A 38 mm cable harness rises through the hollow base axis of a welding robot, and a tube that turns with this axis, at up to 28 rpm, must keep it off the gearing and keep the grease in. Measured down from the reducer's output face, the output's Ø58 mm bore, which has to take the tube along, reaches to 62 mm, the input's Ø58 bore spins at up to 1030 rpm from there to 85 mm, and a fixed lip seal for a Ø56 shaft lies between 98 and 106 mm. Above the face the turret leaves a recess of Ø70, 5.2 mm deep, to hold the tube by, and 300 tubes are needed a year.

The seal fixes the outside at Ø56, and that also leaves 1 mm all round inside the spinning input. With a 48 mm bore the wall is 4 mm, and the harness has 5 mm of room on every side.

I turn it from thick-walled C45 tube, as the seal's lip needs a true, smooth steel surface. The tube is 120 mm long below the face, so it reaches 14 mm past the seal, and its last 4 mm taper to Ø53 to open the lip without cutting it.

Only the top 13 mm are turned to Ø57.92, to centre in the output's bore. A groove there, 55 mm at its root, leaves 1.5 mm for a 2 mm O-ring. Squeezed by a quarter, the ring shuts the grease in and takes the tube round against the seal's drag. A 5 mm collar of Ø69.7 hangs in the turret's recess. Both mouths of the bore are chamfered for the cables.

CAD program (CadQuery, mm):

```python
"""J1 cable tube."""

import cadquery as cq

SLIP = 0.04  # comes off spigots and sliding shafts

RV_100C_BORE = 58
RV_100C_OUT_H = 50
GLAND_DEPTH = 1.5
J1_SEAT = 258
J1_TUBE = 56
J1_TUBE_BORE = 48
J1_TUBE_COLLAR = 70
J1_TUBE_COLLAR_T = 5
J1_TUBE_END = 188
J1_OUT = J1_SEAT + RV_100C_OUT_H

J1_TUBE_LENGTH = J1_OUT - J1_TUBE_END
J1_TUBE_OUTSIDE = [
    (J1_TUBE - 3, -J1_TUBE_LENGTH),
    (J1_TUBE, 4 - J1_TUBE_LENGTH),
    (J1_TUBE, -15),
    (RV_100C_BORE - 2 * SLIP, -13),
    (RV_100C_BORE - 2 * SLIP, 0),
    (J1_TUBE_COLLAR - 0.3, 0),
    (J1_TUBE_COLLAR - 0.3, J1_TUBE_COLLAR_T - 0.5),
    (J1_TUBE_COLLAR - 1.3, J1_TUBE_COLLAR_T),
]
# The bore, with the chamfer at each mouth
J1_TUBE_INSIDE = [
    (J1_TUBE_BORE + 2 * 2, J1_TUBE_COLLAR_T),
    (J1_TUBE_BORE, J1_TUBE_COLLAR_T - 2),
    (J1_TUBE_BORE, 1 - J1_TUBE_LENGTH),
    (J1_TUBE_BORE + 2 * 1, -J1_TUBE_LENGTH),
]
J1_TUBE_ROOT, J1_TUBE_GROOVE, J1_TUBE_GROOVE_Z = RV_100C_BORE - 2 * GLAND_DEPTH, 2.65, -7


def make_j1_cable_tube():
    """Its O-ring shuts the grease in, and turns the tube with the J1 output."""
    tube = (
        cq.Workplane("XZ")
        .polyline([(d / 2, level) for d, level in J1_TUBE_OUTSIDE + J1_TUBE_INSIDE])
        .close()
        .revolve(360, (0, 0, 0), (0, 1, 0))
    )
    ring_groove = (
        cq.Workplane("XY", origin=(0, 0, J1_TUBE_GROOVE_Z - J1_TUBE_GROOVE / 2))
        .circle(J1_TUBE_ROOT / 2 + 3)
        .circle(J1_TUBE_ROOT / 2)
        .extrude(J1_TUBE_GROOVE)
    )
    return tube.cut(ring_groove)


result = make_j1_cable_tube()
```
